Two of these stand one behind the other on a sweeper's deck and carry its roof and a sensor bridge. Heights are taken from the underside of the deck, which is 8 mm thick.
- The legs stand in the deck, 664 mm apart between centres.
- A flat roof plate, 496 mm wide, lies on top with its underside at 614 mm. Its outer screws are 196 mm from the middle.
- The front one also takes a side panel's bracket on each leg, at about 387 mm.
- A water tank with its strap passes between the legs: 580 mm wide, 627 mm over the strap's feet, and up to 476 mm high. Both go in from behind, lifted by 80 mm.
- The body's shell leaves about 305 mm to each side of the middle at the roof plate's height.
- People lean on the machine: 500 N at 671 mm, from any side, shared by the four legs.
- 600 are needed a year.

One bent tube gives two legs and a level top without a joint at the corners, where a welded frame would need one. S235 suits it, since everything around it is welded steel.

The lean decides the section. A quarter of 500 N acts 663 mm above the deck's top and bends a leg with 83 Nm. A 31.75 mm tube with a 2.4 mm wall has a section modulus of 1,510 mm³, so it sees 55 MPa. That leaves ample reserve for rough handling.

Both bends have a centreline radius of 100 mm, about three tube diameters, so the tube keeps its round section. The straight top is 464 mm long and reaches past the roof plate's outer screws. The legs run right through the deck's thickness, so the deck locates them before welding.

The model, in FreeCAD:

```python
"""Hoop."""

import math

import FreeCAD as App
import Part
from FreeCAD import Vector

BRIDGE_FOOT_Z = 986
T_PLATE = 4.76
T_DECK = 7.94
DECK_TOP = 375
DECK_Z = DECK_TOP - T_DECK
HOOP_X = 332
HOOP_D = 31.75
HOOP_WALL = 2.4
HOOP_R = 100
HOOP_TOP = BRIDGE_FOOT_Z - T_PLATE - HOOP_D / 2


def make_hoop():
    top = HOOP_TOP - DECK_Z
    x = HOOP_X - HOOP_R
    z = top - HOOP_R
    d = HOOP_R * math.sqrt(0.5)

    path = Part.Wire([
        Part.LineSegment(Vector(HOOP_X, 0, 0), Vector(HOOP_X, 0, z)).toShape(),
        Part.Arc(Vector(HOOP_X, 0, z), Vector(x + d, 0, z + d), Vector(x, 0, top)).toShape(),
        Part.LineSegment(Vector(x, 0, top), Vector(-x, 0, top)).toShape(),
        Part.Arc(Vector(-x, 0, top), Vector(-x - d, 0, z + d), Vector(-HOOP_X, 0, z)).toShape(),
        Part.LineSegment(Vector(-HOOP_X, 0, z), Vector(-HOOP_X, 0, 0)).toShape(),
    ])

    def rod(radius):
        profile = Part.Wire([Part.makeCircle(radius, Vector(HOOP_X, 0, 0), Vector(0, 0, 1))])
        return path.makePipeShell([profile], True, False)

    return rod(HOOP_D / 2).cut(rod(HOOP_D / 2 - HOOP_WALL))


result = make_hoop()
Part.show(result)
```
